At the far end of a robot's linear axis, one block carries the screw's free bearing and takes the blows of the end buffers.

Sizes are from the frame's underside (z), the screw's mid-plane (y) and the frame's end (x, inward).

- Frame: two seats at z 32, from y ±37 out to shoulders at ±60; M5 threads at y ±50, x 6 and 17. Between the seats lies a channel ±33 wide, floor z 8.
- Bearing: 15 × 32 × 9, axis z 42; its outer ring must slide as the screw warms.
- Buffers: two M4 studs, 6 long, at y ±30, z 70.5, seated at x 23. Together they pass on 1,020 N.
- Cover: underside z 95.5, flat to y ±38; M3 at y ±24, x 8.
- End cap: M4 at y ±16, z 18.
- Rails end at x 24.
- 300 a year, dry indoor use.

The buffers' seat and the frame's end fix the length at 23 mm. The rest is a T-shaped block of 6061-T6, milled because a bore and threads on three faces must agree with one another.

Feet 14 thick stand on both seats. One toe touches its shoulder and the other stays 0.3 clear, so a single face sets the bearing's line. The stem drops between the seats to z 9, 1 mm off the floor, and gives metal round the bore and for the cap's screws.

The bore is 32.02, straight through, so the outer ring can slide.

The buffers push 38.5 mm above the seats: 1,020 × 38.5 = 39 N m. About the outer edge, the inner screws at 17 mm take about 1.0 kN each and the outer ones a third of that. An M5 is tightened to several times as much.

Above the feet the block narrows to ±38, the width of the cover's flat.

CAD program (CadQuery, mm):

```python
"""X tail block. Here x runs from the frame's other end: the block lies from x 662 to 685, and the brief's x is 685 less this one. y and z are the brief's."""

import cadquery as cq

PITCH = {3: 0.5, 4: 0.7}
CLEAR = {5: 5.5}
LEAD_IN = 0.5
BUMPER_STUD = 6
COVER_T, FOOT_T, END_SCREW = 2.5, 14, 8
TAIL_SCREW_END = 6
STEM_Y = 29.5
LENGTH, TAIL_FACE = 685, 662
RAIL_Y = (-50, 50)
RAIL_SEAT, FLOOR, NECK = 32, 8, 38
AXIS_Z = 42
BUMPER_AT = ((-30, 70.5), (30, 70.5))
COVER_SCREW_Y = 24
UNDER = 98 - COVER_T
DATUM = RAIL_Y[-1] + 20 / 2  # the frame's shoulder: rail, bearing block and tail block all lie against it
X_CAP_SCREW = (16, 18)


def tapped(workplane, points, size, depth):
    """Cutters for blind tapped holes that go down from the workplane."""
    core = size - PITCH[size]
    drill = depth + 3 * PITCH[size]
    cutter = (
        cq.Workplane("XZ")
        .polyline([(0, 0), (size / 2, 0), (size / 2, -depth), (core / 2, -depth), (core / 2, -drill), (0, -drill - 0.3 * core)])
        .close()
        .revolve(360, (0, 0), (0, 1))
        .val()
    )
    return workplane.pushPoints(points).eachpoint(lambda loc: cutter.moved(loc), useLocalCoordinates=True)


# The T that stands on both rail seats, one toe against the datum shoulder and the other clear
foot_top = RAIL_SEAT + FOOT_T
right, left = (
    [(STEM_Y, FLOOR + 1), (STEM_Y, RAIL_SEAT), (toe, RAIL_SEAT), (toe, foot_top), (NECK, foot_top), (NECK, UNDER)]
    for toe in (DATUM, DATUM - 0.3)
)
block = (
    cq.Workplane("YZ", origin=(TAIL_FACE, 0, 0))
    .polyline(right + [(-y, z) for y, z in reversed(left)])
    .close()
    .extrude(LENGTH - TAIL_FACE)
)
block = block.edges("|X and (<Z or >Z)").fillet(2)
block = (
    block.edges("|X")
    .filter(lambda e: abs(e.Center().y) < NECK + 1 and RAIL_SEAT - 1 < e.Center().z < foot_top + 1)
    .fillet(5.5)
)
block = (
    block.edges("|X")
    .filter(lambda e: abs(e.Center().y) > DATUM - 0.4 and abs(e.Center().z - RAIL_SEAT) < 0.1)
    .fillet(0.5)
)
block = (
    block.edges("|X")
    .filter(lambda e: abs(e.Center().y) > DATUM - 0.4 and abs(e.Center().z - foot_top) < 0.1)
    .fillet(1)
)

seat = 32 + 0.02  # the outer ring floats
block = block.copyWorkplane(cq.Workplane("YZ", origin=(LENGTH, 0, AXIS_Z))).hole(seat)
block = block.faces(">X").edges("%CIRCLE").edges(cq.selectors.RadiusNthSelector(-1)).chamfer(LEAD_IN)

# The screws that hold the tail block in the frame
block = (
    block.copyWorkplane(cq.Workplane("XY", origin=(0, 0, foot_top)))
    .pushPoints([(x, y) for x in (TAIL_FACE + TAIL_SCREW_END, LENGTH - TAIL_SCREW_END) for y in RAIL_Y])
    .hole(CLEAR[5])
)

bumper_side = cq.Workplane(cq.Plane(origin=(TAIL_FACE, 0, 0), xDir=(0, -1, 0), normal=(-1, 0, 0)))
cover_side = cq.Workplane("XY", origin=(LENGTH - END_SCREW, 0, UNDER))
cap_side = cq.Workplane("YZ", origin=(LENGTH, 0, 0))
block = (
    block.cut(tapped(bumper_side, BUMPER_AT, 4, BUMPER_STUD + 1.5))
    .cut(tapped(cover_side, [(0, -COVER_SCREW_Y), (0, COVER_SCREW_Y)], 3, 9))
    .cut(tapped(cap_side, [(i * X_CAP_SCREW[0], X_CAP_SCREW[1]) for i in (-1, 1)], 4, 9))
)

result = block
```
